A soft light guide runs along the back of a patient's finger and has to stay there while the finger bends. This part holds it to the first finger segment, which is 20 mm in diameter. The guide is 13 mm wide and 5 mm thick, and its underside lies 1.5 mm above the skin. It slides lengthwise through the part at every bend. Only its two edge rims, each 2 mm wide, may be touched, because contact with the 9 mm between them loses light.

Two electrical leads of 0.6 mm, one on each side of the guide, must also slide through freely. The fingers pass close to one another, so width matters. Patients put the part on themselves, over thin and sweaty skin, for daily exercise. The yearly need is 300.

An open band that springs onto the finger needs no buckle and allows for some swelling. I print it in PA12 from powder, because that is nearly as strong across its layers as along them and the band flexes each time it goes on.

The bore is 19.4 mm, 0.6 mm under the finger, with a 10 mm opening on the palm side. The bridge and webs keep the top stiff, so only the two arms below them spring, each about a quarter circle. Moving an arm's end out by 0.6 mm strains the 1.5 mm wall at the web's foot by 0.75 × 0.6 / (0.785 × 10.45²) = 0.5 %, which PA12 bears easily. The band is 5 mm long, and both mouths of the bore are eased by 0.35 mm for the skin.

On top, a bridge has a 13.5 × 5.5 mm window, which gives the rims 0.25 mm of play all round. Over the middle 9.5 mm it opens further, to stand 0.4 mm clear of the guide. At 9 mm this deeper opening would be too narrow: when the guide takes up its 0.25 mm of side play, the window would bear on up to 0.25 mm of the width that must not be touched. A 2 mm eyelet on each side, chamfered at both ends, lets a lead slide. A pierced web ties each eyelet to the band. The whole is 23.6 mm wide.

CAD program (build123d, mm):

```python
"""Inner ring 20, placed and tilted as on the thumb of the whole glove; make_ring gives its own origin. The strip is the light guide."""

import functools
import math
from collections import namedtuple
from build123d import *

POSE = Pos(Z=-35) * Rot(Y=-14)
Digit = namedtuple("Digit", "knuckle aim links bends sizes root clamp inner outer tip lenses")
DIGITS = {
    "Thumb": Digit((59.5, -42.5, 50.5), (-19, 32, 71), (32, 27), (-8, -11), (20, 16), 55, 13, 17, 16, 27, (23.5, 9.8, 8)),
    "Index": Digit((91.5, -21.5, 80), (-3, 5, 18), (43, 23, 22), (0, 12, 5), (20, 18), 42, 16, 32, 9, 27, (24, 9.9, 10)),
    "Middle": Digit((90.5, 0, 88.5), (4, 5, 8), (47, 25, 22), (2, 13, 4), (20, 18), 45, 13, 37.5, 9, 25, (28, 10.5, 10)),
    "Ring": Digit((87, 19.5, 81.5), (10, 5, -9), (44, 27, 22), (-2, 16, 8), (18, 16), 43, 13, 33, 9, 25, (28.5, 11, 9)),
    "Little": Digit((84, 41, 74), (10, 5, -38), (35, 17, 20), (0, 3, 6), (17, 15), 53, 13, 26, 9, 20, (27, 10, 9)),
}
STRIP_W, STRIP_T = 13, 5
CHANNEL_W = 9
WAIST = 1
SQUEEZE = 0.3
RELIEF = 0.4  # every window stands clear of the core, which would lose light where it is touched
RING_L, RING_WALL, SLIDE_PLAY = 5, 1.5, 0.25
BRIDGE_R, BLEND_R = 1, 0.8
NECK = 1.5  # from the strip to the finger at the inner ring
RING_GAP, RING_GRIP = 10, 0.6  # opening on the palm side, and how much smaller the bore is than the finger
FLARE = (0.35, 1.2)  # the bore's mouths are eased for the skin: how much, and how far in
TAPER = 1 / 12  # a side, of the fingertip and of the outer ring's bore: the strip's pull seats the ring
SADDLE_L, SADDLE_W, SADDLE_T = 4, 8, 1.2  # under the strip, behind the outer ring: it keeps the band from cocking into the finger
EYE_D, EYE_HOLE, EYE_Y = 4, 2, 9.8
EYE_Z = {"inner": 1, "outer": -1}
WEB_Y, WEB_FOOT, WEB_HOLE, WEB_HOLE_AT = 10.8, 30, 1.2, (8, -2.2)  # a pierced web runs from each inner eyelet down to the band, at this angle
LEAD_IN = 0.3
C, LOW, HIGH = Align.CENTER, Align.MIN, Align.MAX


def depth(d):
    """From the finger's axis to the strip's underside."""
    return NECK + d.sizes[0] / 2


def bone(d, k):
    """Place of link k at its joint, X along it. Link 0 lies behind the knuckle, link -1 is the last."""
    yaw, pitch, roll = d.aim
    place = Pos(d.knuckle) * Rot(Z=yaw) * Rot(Y=pitch) * Rot(X=roll)
    for i in range(k % (len(d.links) + 1)):
        place = place * Pos(X=d.links[i - 1] if i else 0) * Rot(Y=d.bends[i])
    return place


def over(d, k, x):
    """Place on the strip's underside, x past the joint of link k."""
    return bone(d, k) * Pos(x, 0, depth(d))


GRIPPING = (STRIP_W - 2 * WAIST, STRIP_T - SQUEEZE)
RUNNING = (STRIP_W + 2 * SLIDE_PLAY, STRIP_T + 2 * SLIDE_PLAY)


def window(wide, high, long):
    """The way for the strip through a clamp or ring: it bears on the rims only, and has a lead-in at both ends.
    Where the strip slides, the deeper opening is wider than the core by the side play."""
    with BuildPart() as way_through:
        with BuildSketch(Plane.YZ):
            with Locations((0, STRIP_T / 2)):
                Rectangle(wide, high)
                Rectangle(CHANNEL_W + max(wide - STRIP_W, 0), STRIP_T + 2 * RELIEF)
        extrude(amount=long, both=True)
        for end in (1, -1):
            with BuildSketch(Plane((end * (long / 2 - LEAD_IN), 0, STRIP_T / 2), x_dir=(0, 1, 0), z_dir=(end, 0, 0))):
                Rectangle(wide, high)
            extrude(amount=2 * LEAD_IN, taper=-45)
    return way_through.part


@functools.cache
def make_ring(kind, sizes):
    """An open finger ring with a bridge for the strip and two eyelets. Origin on the strip's underside, X along the finger.
    An outer ring grips the strip, and hands its pull to the finger through a tapered bore and a saddle."""
    outer = kind == "outer"
    centre, finger, taper = -(NECK + sizes[0] / 2), sizes[outer] / 2, TAPER * outer
    bore, axis = finger - RING_GRIP / 2, Axis((0, 0, centre), (1, 0, 0))
    with BuildPart() as ring:
        with BuildSketch(Plane.YZ) as face:
            with Locations((0, STRIP_T / 2)):
                RectangleRounded(*(size + 2 * RING_WALL for size in RUNNING), BRIDGE_R)
            with Locations((0, centre)):
                Circle(bore + RING_WALL)
                Rectangle(STRIP_W, -centre, align=(C, LOW))
            with Locations((0, EYE_Z[kind])):
                SlotCenterToCenter(2 * EYE_Y, EYE_D)
            fillet([v for v in face.vertices() if abs(v.Y - EYE_Z[kind] - EYE_D / 2) + abs(abs(v.X) - RUNNING[0] / 2 - RING_WALL) < 1e-6], BLEND_R)
            if not outer:
                y, z = ((bore + RING_WALL) * f(math.radians(WEB_FOOT)) for f in (math.cos, math.sin))
                Polygon((-y, centre + z), (y, centre + z), (WEB_Y, EYE_Z[kind]), (-WEB_Y, EYE_Z[kind]), align=None)
                with Locations((0, WEB_HOLE_AT[1])), GridLocations(2 * WEB_HOLE_AT[0], 0, 2, 1):
                    Circle(WEB_HOLE / 2, mode=Mode.SUBTRACT)
            with Locations((0, EYE_Z[kind])), GridLocations(2 * EYE_Y, 0, 2, 1):
                Circle(EYE_HOLE / 2, mode=Mode.SUBTRACT)
            with Locations((0, centre)):
                Circle(bore - taper * RING_L / 2, mode=Mode.SUBTRACT)
                Rectangle(RING_GAP, 2 * bore, align=(C, HIGH), mode=Mode.SUBTRACT)
            fillet([v for v in face.vertices() if abs(abs(v.X) - RING_GAP / 2) < 1e-6], 0.4)
        extrude(amount=RING_L / 2, both=True)
        chamfer([e for e in ring.edges().filter_by(GeomType.CIRCLE) if e.is_closed and abs(e.radius - EYE_HOLE / 2) < 1e-6], LEAD_IN)
        chamfer([e for e in ring.edges().filter_by(Axis.X, reverse=True) if e.center().Z > STRIP_T], LEAD_IN)
        with BuildSketch(Plane.XY.offset(centre)):  # the bore
            seat = [(x, bore - taper * x + ease) for x, ease in ((RING_L / 2, FLARE[0]), (RING_L / 2 - FLARE[1], 0), (FLARE[1] - RING_L / 2, 0), (-RING_L / 2, FLARE[0]))]
            Polygon((-RING_L / 2, 0), (RING_L / 2, 0), *seat, align=None)
        revolve(axis=axis, mode=Mode.SUBTRACT)
        add(window(*(GRIPPING if outer else RUNNING), RING_L), mode=Mode.SUBTRACT)
        if outer:
            rear = -RING_L / 2 - SADDLE_L
            with BuildPart(mode=Mode.PRIVATE) as saddle:
                with BuildSketch(Plane.XY.offset(centre)):
                    Polygon(*[(x, finger - taper * x + up) for x, up in ((rear - 1, 0), (1, 0), (1, SADDLE_T), (rear - 1, SADDLE_T))], align=None)
                revolve(axis=axis)
                with BuildSketch(Plane.XY.offset(centre)):
                    RectangleRounded(-rear, SADDLE_W, SADDLE_W / 4, align=(HIGH, C))
                extrude(amount=-centre, mode=Mode.INTERSECT)
                fillet(saddle.edges().filter_by(Axis.Z, reverse=True), 0.4)
            add(saddle.part)
    return ring.part


thumb, index, middle, ring, little = digits = list(DIGITS.values())
inner_ring = lambda d: POSE * over(d, 1, d.inner) * make_ring("inner", d.sizes)

result = [inner_ring(d) for d in (thumb, index, middle)][0]
```
